- Carries a cymbal and its two felts on a steel rod, and keeps the cymbal's edge off the metal.
- Datum: the rod's shoulder, 12.5 mm across, on which this part stands. The rod above it is 8 mm.
- Felts: 36 mm across, 12 mm thick, with a 12 mm hole; one goes under the cymbal and one over it.
- The cymbal's hole is 12.7 mm. It needs 6 mm of free height between the felts.
- A hand nut tightens down on this part's upper end with about 600 N, and must not squeeze the felts.
- Load from the cymbal: 15 N, with constant rocking.
- It is lifted off by hand for cleaning. 20,000 a year.

The cymbal rocks on this piece all the time, so it wants a tough, smooth plastic without glass fibre that would rub the bronze: PA6, injection moulded.

A flange of 30 x 2 mm supports the lower felt. The sleeve's height follows from the stack: 2 + 2 x 12 + 6 = 32 mm, so the nut stops on its end and the felts stay loose.

The sleeve is 11.8 mm at the flange and tapers to about 11.3 mm. That passes the felts' 12 mm holes and leaves at least 0.9 mm in the cymbal's. The bore narrows upward from 8.8 to 8.2 mm, so the wall stays near 1.5 mm all the way. At the top it has 47 mm², and 600 N gives 13 MPa.

Both tapers are draft for a straight pull.

CAD program (CadQuery, mm):

```python
"""Seat. A flange under the felts, and a sleeve that keeps the cymbal off the thread; the top nut locks on its end, clear of cymbal and felts."""

from math import radians, tan
import cadquery as cq

PLAY = 0.4
FIT_DRAFT = 0.5
ROD_D = 8
SEAT_D, SEAT_T, SLEEVE_D, CYMBAL_ROOM = 30, 2, 11.8, 6  # for a cymbal's 12.7 hole and its bell
FELT_T = 12
SLEEVE_L = SEAT_T + 2 * FELT_T + CYMBAL_ROOM


def slope(length, angle):
    return length * tan(radians(angle))


bore = (
    cq.Workplane("XY")
    .circle(ROD_D / 2 + PLAY / 4 + slope(SLEEVE_L, FIT_DRAFT))
    .extrude(SLEEVE_L, taper=FIT_DRAFT)
)

result = (
    cq.Workplane("XY")
    .circle(SEAT_D / 2)
    .extrude(SEAT_T)
    .faces(">Z")
    .workplane()
    .circle(SLEEVE_D / 2)
    .extrude(SLEEVE_L - SEAT_T, taper=FIT_DRAFT)
    .cut(bore)
)
```
